A hinged frame of 5 mm steel rod swings down in front of a robot to catch wire loops. This is its longest hook; one a year.

Coordinates on the frame, in mm: y across, u up from the pivot, w forward from the rod's centre.
- The hook is joined to the frame's front. The top bar lies at u 178, from y -52 to 52. A leg runs from there to (138, 0).
- It must reach at least u 290, and carry 0.5 kg at its end while the frame lies level.
- With the frame upright, a second loop should be able to hang outside the leg.
- Stowed, nothing may stand more than 10 mm forward of the rod's centre or above u 370.
- Another hook fills y -45 to 11 above the bar.

Two crossings hold this hook: one on the leg near u 161, one on the top bar at y 43. Both are welded. Two points that far apart resist twisting, which a single one wouldn't.

From the bar the wire runs up to u 321, so 143 mm stand free. The 5 N at its end make 0.72 N m. In 3.5 mm wire that is 170 MPa, about half the yield of S355, which also welds without trouble.

The other end crosses the front of the leg and turns up and outward to (91, 202). With the frame upright, that forms an open V for the second loop. The free length has shallow sideways kinks.

The whole path lies in one plane, flat against the frame's front, so it stands only 6 mm forward of the rod's centre. All bends have the same 5 mm radius, so one tool makes them. Zinc plating follows the welding, because zinc under a weld spoils it.

The model, in build123d:

```python
"""Long prong."""

from build123d import *

FRAME_D = 5
WIRE_D, WIRE_BEND_R = 3.5, 5  # the hooks are straights and bends of one radius
LAP = (FRAME_D + WIRE_D) / 2 - 0.04  # the wires bed in a little as they are welded
LONG_PRONG = [(91, 202, LAP), (85, 184, LAP), (62, 160, LAP), (41, 166, LAP), (51, 219, LAP), (59, 254, LAP), (39, 292, LAP), (50, 308, LAP), (46, 321, LAP)]
points = LONG_PRONG
d = WIRE_D
radius = WIRE_BEND_R

with BuildPart() as wire:
    with BuildLine() as path:
        FilletPolyline(*points, radius=radius)
    with BuildSketch(Plane(points[0], z_dir=Vector(points[1]) - Vector(points[0]))):
        Circle(d / 2)
    sweep(path=path.wire())

result = wire.part
```
